Twenty-four tool pots travel round a disc behind a cast body. They need a guard round their circle that keeps chips and coolant off the pots and hands out.

Angles run anticlockwise from the right, seen from the front; depths run back from the body's front face.

- Body: a round seat of Ø1126 behind a shoulder at depth 18, with nine radial M6 threads at depth 29, at -72, -52, 36, 72, 108, 144, 180, 216 and 252°.
- Pots and tools: they sweep a radius of 555 mm. The pots' mouths lie at depth 327, and the holders' gripping grooves end 31 mm beyond.
- At the bottom, a pot with a Ø110 tool swings down and out.
- The body's arm to the column crosses the seat from -45 to 30°, down to depth 80.
- An M16 lifting eye to DIN 580, with a collar of Ø35, stands at 90°, depth 36.
- The rear edge gets a separate stiffening band outside.
- One person should be able to lift it off for service.

300 a year.

One rolled sheet does the job, because the seat is round and the pots follow a circle. At an inside radius of 563 mm it clears the tools by 8 mm. It reaches from just behind the shoulder to depth 365, past the holders' grooves.

DC01 of 1.52 mm rolls easily and keeps the guard light: 3.29 m x 0.347 m x 1.52 mm comes to 13.6 kg before cut-outs. The stiffening band looks after the free edge, so the sheet need not be thicker.

The openings are made while it is flat:

- A gap of 26° at the bottom is 253 mm wide, which leaves about 70 mm on each side of a Ø110 tool.
- A notch from -49 to 34°, down to depth 83, passes the arm to the column.
- A slot 40 mm wide passes the lifting eye.
- Nine Ø7 holes give the M6 screws 0.5 mm each way, as a rolled sheet of this length does not land exactly on its threads.

The edges of the sheet, the notch and the eye's slot are broken 0.3 mm before it is rolled, for the hands that lift it. With only the outer edges broken, the notch alone would leave 0.95 m sharp. Paint keeps off rust.

The part in FreeCAD (millimetres):

```python
"""Wrap cover."""

import FreeCAD as App
import Part
from FreeCAD import Vector
from math import cos, radians, sin


def polar(r, angle):
    return r * cos(radians(angle)), r * sin(radians(angle))


COVER_HOLE = 7
EDGE_BREAK = 0.3  # on the edges of the sheet, the notch and the eye's slot
THIN_SHEET = 1.52
BODY_R = 568
RIM_LAND = 18
WRAP_R = 563
EXTENSION_DEPTH = 80
LIFTING_EYE_Y = 36
EYE_ROOM = 40
WRAP_END_Y, WRAP_GAP, WRAP_SCREW_Y, WRAP_NOTCH = 365, 13, 29, (-49, 34)  # half the gap, and the notch, in degrees
WRAP_SCREW_ANGLES = (-72, -52, 36, 72, 108, 144, 180, 216, 252)


def on_y(y, points):
    return [Vector(x, y, z) for x, z in points]


def wrap_band(inner, thickness, width):
    """The rolled sheet, from its rear edge forward, open where the tools swing down."""
    angles = (WRAP_GAP - 90, 90, 270 - WRAP_GAP)
    a, b, c = on_y(WRAP_END_Y, [polar(inner, angle) for angle in angles])
    d, e, f = on_y(WRAP_END_Y, [polar(inner + thickness, angle) for angle in angles])
    profile = Part.Wire([
        Part.Arc(a, b, c).toShape(),
        Part.LineSegment(c, f).toShape(),
        Part.Arc(f, e, d).toShape(),
        Part.LineSegment(d, a).toShape(),
    ])
    return Part.Face(profile).extrude(Vector(0, -width, 0))


def make_wrap_cover():
    wrap = wrap_band(WRAP_R, THIN_SHEET, WRAP_END_Y - RIM_LAND - 0.5)

    corners = on_y(EXTENSION_DEPTH + 3, [(0, 0)] + [polar(2 * BODY_R, angle) for angle in WRAP_NOTCH])
    notch = Part.Face(Part.makePolygon(corners + corners[:1])).extrude(Vector(0, -EXTENSION_DEPTH, 0))
    wrap = wrap.cut(notch)

    eye_room = Part.makeBox(EYE_ROOM, LIFTING_EYE_Y + EYE_ROOM / 2, BODY_R, Vector(-EYE_ROOM / 2, 0, 0))
    wrap = wrap.cut(eye_room)

    # All edges but the short ones across the sheet's thickness
    wrap = wrap.makeChamfer(EDGE_BREAK, [edge for edge in wrap.Edges if edge.Length > 2 * THIN_SHEET])

    for angle in WRAP_SCREW_ANGLES:
        x, z = polar(BODY_R, angle)
        wrap = wrap.cut(Part.makeCylinder(COVER_HOLE / 2, 10, Vector(x, WRAP_SCREW_Y, z), Vector(-x, 0, -z)))
    return wrap


result = make_wrap_cover()
Part.show(result)
```
